Hide the carriage of a ceiling-mounted X-ray tube from below and from all sides, with openings for everything that passes through; 600 a year, indoors, wiped daily. From the column's axis (x across, y rearward) and its top (z = 0), the 155 mm column leaves downward through a flat frame underside at z -352 with M6 threads at x ±170, y -40 and 290; rail feet at x ±232 to ±272 run right through above z 19, with clamps 8 mm below them, and the rails reach on out to x ±310 above z 37; 48 mm hoses leave rearward at x 30 and 110, z -43, and a 46 mm wide bracket at x -185 above z 12; a 40 mm neck, bolted on from outside after the cover, leaves the right side at y 320, z -70. Machinery fills x ±270 and y -325 to 480; below z -90 its front runs back to y -88 at z -352, and below z -200 it keeps within x ±240 and y 350. A neighbouring box begins at x -310, and the cover must go on from below with the hoses connected.

A shell 925 mm long and 389 mm high at 600 a year suits vacuum forming: one mould, no heavy press tool. Flame-retardant ABS forms well and takes wiping. The wall is 3 mm, the sides lean 3 degrees to leave the mould, and the 42 mm outer radii lessen the thinning at the corners. About 1.45 m² of skin is drawn from an opening of 0.56 m², 2.6 times as much, so a mean wall of 3 mm takes 8 mm sheet; 3 mm sheet would end near 1.2 mm. The front slopes back toward the column below z -150, where there is less machinery to cover.

The openings are routed afterwards. The floor has a 161 mm hole, 3 mm clear round the column, and four holes for M6 screws into the frame. Notches from z 8 upward clear the rail feet and leave 3 mm under the clamps, and the side walls stop at z 34, 3 mm under the rails. Hoses and bracket get 50 mm slots that are open at the top, so the cover rises past them without unplugging anything. The side hole is 42 mm for the neck, which goes on after the cover and comes off before it. At 612 mm wide it stays at least 4 mm clear of the neighbouring box.

CAD program (CadQuery, mm):

```python
"""Carriage cover."""

import math
import cadquery as cq

SIDES = (-1, 1)


def both(size):
    return -size, size


CLEARANCE = {6: 6.6}
BELT_CLAMP = (44, 24, 8)
HOSE_D = 48
ROLLER_U = 80
BRIDGE_SPAN = 620
FRAME_T = 12
FRAME_X = BRIDGE_SPAN / 2 - ROLLER_U
FRAME_REAR = 340
FLOOR_Z = -352
LIP_Z = 19
COVER_T, COVER_W, COVER_TOP, COVER_FRONT, COVER_REAR, COVER_KNEE, COVER_CHIN, COVER_R, COVER_BULGE, COVER_DRAFT = 3, 612, 34, -425, 500, -150, -105, 42, 1200, 3
RAIL_NOTCH = (FRAME_X - 14, BRIDGE_SPAN / 2 - 32, LIP_Z - BELT_CLAMP[2] - 3)
COVER_SCREWS = [(x, y) for x in both(170) for y in (-40, 290)]
SWIVEL_Y = 320
SWIVEL_Z = -70
SWIVEL_NECK = 40
HOSE_CLAMP_RISE = 55
HOSE_IN = 110
HOSE_OUT = 30
HOSE_Z = FRAME_T - HOSE_CLAMP_RISE
BALANCER_X = -185
REAR_SLOTS = [(x, HOSE_Z - HOSE_D / 2 - 1) for x in (HOSE_IN, HOSE_OUT)] + [(BALANCER_X, FRAME_T - 2)]
SECTION_R = 77.5


def block(x, y, z):
    (x0, x1), (y0, y1), (z0, z1) = sorted(x), sorted(y), sorted(z)
    return cq.Workplane("XY", origin=(x0, y0, z0)).box(x1 - x0, y1 - y0, z1 - z0, centered=False)


def cover_body(inset):
    """The carriage cover as a solid, inset from its skin."""
    lean, low, top = math.tan(math.radians(COVER_DRAFT)), FLOOR_Z - COVER_T + inset, COVER_TOP + 60
    drop = lambda z: (COVER_TOP - z) * lean + inset
    knee = COVER_FRONT + (COVER_TOP - COVER_KNEE) * lean
    run, rise = COVER_CHIN - knee, COVER_KNEE - FLOOR_Z + COVER_T
    chin = COVER_CHIN + inset * (math.hypot(run, rise) - run) / rise

    across = (
        cq.Workplane("XZ")
        .polyline([
            (COVER_W / 2 - drop(low), low),
            (COVER_W / 2 - drop(top), top),
            (drop(top) - COVER_W / 2, top),
            (drop(low) - COVER_W / 2, low),
        ])
        .close()
        .extrude(600, both=True)
    )
    along = (
        cq.Workplane("YZ")
        .polyline([
            (chin, low),
            (COVER_REAR - drop(low), low),
            (COVER_REAR - drop(top), top),
            (chin - (top - low) * run / rise, top),
        ])
        .close()
        .extrude(COVER_W, both=True)
    )
    bulge = (
        cq.Workplane("YZ", origin=(0, COVER_FRONT + COVER_BULGE, 0))
        .polyline([
            (0, low - 1),
            (COVER_BULGE - drop(low - 1), low - 1),
            (COVER_BULGE - drop(top + 1), top + 1),
            (0, top + 1),
        ])
        .close()
        .revolve(360, (0, 0), (0, 1))
    )
    return (
        across.intersect(along)
        .intersect(bulge)
        .edges()
        .filter(lambda edge: edge.Center().z < top - 1)
        .fillet(COVER_R - inset)
    )


def make_carriage_cover():
    """The hoses lie in slots, so that it goes up over the column with them in place."""
    part = cover_body(0).cut(cover_body(COVER_T))
    part = part.cut(block(both(COVER_W), both(600), (COVER_TOP, 200)))
    for s in SIDES:
        part = part.cut(block((s * RAIL_NOTCH[0], s * RAIL_NOTCH[1]), both(600), (RAIL_NOTCH[2], 200)))

    floor = cq.Workplane("XY", origin=(0, 0, FLOOR_Z - 10))
    part = part.cut(floor.circle(SECTION_R + 3).extrude(20))
    part = part.cut(
        cq.Workplane("YZ", origin=(FRAME_X, 0, 0))
        .center(SWIVEL_Y, SWIVEL_Z)
        .circle(SWIVEL_NECK / 2 + 1)
        .extrude(COVER_W - FRAME_X)
    )

    r = HOSE_D / 2 + 1
    for x, low in REAR_SLOTS:
        part = part.cut(block((x - r, x + r), (FRAME_REAR, 600), (low, 200)))
    return part.cut(floor.pushPoints(COVER_SCREWS).circle(CLEARANCE[6] / 2).extrude(20))


result = make_carriage_cover()
```
